A start capacitor stands upright against a pump motor and needs protection from knocks and coolant splash. Heights are from the midpoint between the two fixing points.

- The motor's shell is 143 mm in diameter. M4 nuts are set in it at +79 and -79 mm, and their 9 mm heads stand 1 mm off the surface.
- The capacitor is 36.5 mm in diameter and 86 mm long, with its lower end at -64 mm, where the edge is rounded to a 2 mm radius, and 8 mm tabs on top. Its leads come out of the shell at +59 mm.
- The capacitor rests on a foam pad 4.2 mm thick. The cover should hold it there by squeezing the pad by about one third.
- A sponge frame on the shell, 54 × 149 mm, 6 mm wide and 1.5 mm thick, seals the joint.
- Nothing may reach beyond 125 mm from the motor's axis.

Make provision for 3,000 a year.

One seamless shell keeps splash out better than a folded box with open corners, so the cover is drawn from 1.2 mm DC01 sheet.

Its depth follows from the stack on the motor: 71.5 mm to the shell's surface, 2.8 mm of squeezed pad, 36.5 mm of capacitor and 1.2 mm of steel make 112 mm from the axis. The cover thus clamps the capacitor itself, without a strap.

It is 46 mm wide with a half-round front, which suits the round can and draws easily. The length is 142 mm, so there is room above the capacitor for its tabs and the leads. End edges have 9 mm radii for the same draw.

A 4 mm brim follows the motor's curve and presses on the sponge. At each end a 12 mm tab with a 4.5 mm hole rests on a nut head, which sets the 1 mm gap however hard the screw is tightened.

The model, in build123d:

```python
"""Capacitor cover."""

from build123d import *

SHELL_D = 143
HOOD_L = 142
HOOD_W = 46
HOOD_X = 112
HOOD_END_R = 9
HOOD_T = 1.2
HOOD_BRIM, HOOD_SCREW_Z, HOOD_TAB_W = 4, 79, 12
HOOD_GAP = 1


def hood_form(inset):
    """The capacitor cover's outside, or with an inset its inside, standing on the shell's curve."""
    with BuildPart() as part:
        with BuildSketch():
            SlotCenterPoint((SHELL_D / 4, 0), (HOOD_X - HOOD_W / 2, 0), HOOD_W - 2 * inset)
        extrude(amount=HOOD_L / 2 - inset, both=True)
        fillet(part.edges().filter_by(Plane.XY), HOOD_END_R - inset)
        Cylinder(SHELL_D / 2 + HOOD_GAP + HOOD_T - inset, 2 * HOOD_L, rotation=(0, 0, 180))
        fillet(part.edges(Select.NEW), 3 + inset)
    return part.part


with BuildPart() as part:
    add(hood_form(0))
    with BuildSketch(Plane.YZ) as trim:
        RectangleRounded(HOOD_W + 2 * HOOD_BRIM, HOOD_L + 2 * HOOD_BRIM, HOOD_END_R + HOOD_BRIM)
        SlotCenterToCenter(2 * HOOD_SCREW_Z, HOOD_TAB_W, rotation=90)
        fillet([v for v in trim.vertices() if abs(v.X) < HOOD_TAB_W and abs(v.Y) < HOOD_SCREW_Z - 1], 2)
    extrude(amount=HOOD_X + 1, mode=Mode.INTERSECT)
    add(hood_form(HOOD_T), mode=Mode.SUBTRACT)
    with Locations(Plane.YZ.offset(SHELL_D / 2)), GridLocations(0, 2 * HOOD_SCREW_Z, 1, 2):
        Hole(2.25, 5)

result = part.part
```
